A steel fuel tank, about 4.2 kg when full, stands on two posts beside an engine. Each post needs a head to carry one side of the tank. That makes 600 a year.

Use the post's axis as datum, x along the tank's side, y toward the tank. The post is a 40 × 20 mm tube with a 2 mm wall, its 40 mm side along x, cut square. The tank's flange, 3 mm thick, rests on top of the head and is held by two M6 × 10 bolts from above, at x ±45 mm, y 2 mm. Below the flange the tank's body hangs down beside the head; its wall is at y 21 mm. The engine shakes all this; count on five times the weight. There's no room to hold a nut underneath. Fuel and rain get on it.

With no access for nuts, the head itself must hold the threads. A flat plate of 6 mm S235 gives M6 one full diameter of thread, and the 10 mm bolts, less the 3 mm flange, reach right through it. With no lock nut, medium threadlocker keeps them from shaking loose.

The plate is 136 × 36 mm. Its length carries the holes at ±45 mm with 20 mm of metal beyond them. Both holes lie outside the 40 mm post, so the tap runs through freely. Across, 18 mm to each side of the axis leaves 3 mm to the tank's body and a ledge round the post for the weld.

Strength is no issue. Five times 4.2 kg over four bolts is about 52 N each, 25 mm out from the post. Two of them never share a section, so it sees 1.3 N·m on 216 mm³, or 6 MPa.

The blank is laser-cut with 4 mm corners, then tapped. The holes sit 2 mm off the middle, so the plate for the other post is the same piece turned round. Powder coat follows welding, with the threads plugged.

The part in CadQuery (millimetres):

```python
"""Tank plate. The origin is on the post's axis, at its top end; y points away from the tank here, so the holes lie at y = -2."""

import cadquery as cq

SIDES = (-1, 1)  # the plate's two ends
STAND_TUBE = (40, 20, 2, 3)
BED_HALF = 130
TANK_SCREWS = (45, 138)
STAND_Y = BED_HALF + STAND_TUBE[1] / 2
STAND_PLATE = (136, 36, 6)

plate = (
    cq.Workplane("XY")
    .box(*STAND_PLATE, centered=(True, True, False))
    .edges("|Z")
    .fillet(4)
    .faces(">Z")
    .workplane(origin=(0, 0, 0))
    .pushPoints([(s * TANK_SCREWS[0], TANK_SCREWS[1] - STAND_Y) for s in SIDES])
    .hole(6)
)

result = plate
```
